Rollers guide a curved aluminium C through a sleeve in an X-ray stand. They would dent the bare groove, so its inner wall needs a running surface.

- Radii count from the C's centre. The wall to be covered is at 891 mm and faces outward; the groove is 22 mm deep and runs through 162°.
- Rollers are 35 mm in diameter and 18 mm wide. They run from 1 to 19 mm below the C's side face, with their near side at a radius of 894.
- Load is up to 5 kN a roller, at 0.24 m/s.
- Rollers use only 116° or so in the middle. Beyond that, near both ends, steel blocks stand in the groove with their inner edge at 894.5 mm.
- Spilled saline can reach the groove.
- Each C has two such grooves: 120 pieces a year.

A 35 mm roller at 5 kN presses a steel surface with about 790 MPa. Hard-rolled 301 strip bears that, resists saline and needs no heat treatment, which would warp so long a piece.

The strip is 3 mm thick, to bring the surface from 891 to 894 mm. At 20 mm wide it lies 1 mm clear of the groove's floor and 1 mm under the C's side, and covers the roller's full width.

This wall is convex toward the strip, so a straight strip would spring off it at both ends. It is therefore rolled to its mean radius of 892.5 mm first, and the bond only has to hold it, not bend it.

It spans 161.6°, about 2.5 m, far more than the rollers use. Near both ends it then passes under the steel blocks, which stand 0.5 mm above it and stop it from peeling toward the rollers. The strip stops 0.2° short of each end of the groove. It has no holes or joints for a roller to cross.

The part in FreeCAD (millimetres):

```python
"""Inner race. The z axis runs through the C's centre; z = 0 is the middle of the strip's width, 11 mm below the C's side face."""

import FreeCAD as App
import Part
from FreeCAD import Vector

ARC_A0 = 114.7
ARC_A1 = 276.7
GROOVE_R0 = 891
RACE_T = 3
RACE_W = 20


def bowed(face, a0, a1):
    """A section drawn in (radius, width), swept round the C's centre."""
    start = face.rotated(Vector(0, 0, 0), Vector(0, 0, 1), a0)
    return start.revolve(Vector(0, 0, 0), Vector(0, 0, 1), a1 - a0)


RACE_ANGLES = (ARC_A0 + 0.2, ARC_A1 - 0.2)
radius = GROOVE_R0 + RACE_T / 2

r0, r1 = radius - RACE_T / 2, radius + RACE_T / 2
section = Part.Face(Part.makePolygon([
    Vector(r0, 0, -RACE_W / 2),
    Vector(r0, 0, RACE_W / 2),
    Vector(r1, 0, RACE_W / 2),
    Vector(r1, 0, -RACE_W / 2),
    Vector(r0, 0, -RACE_W / 2),
]))

result = bowed(section, *RACE_ANGLES)
Part.show(result)
```
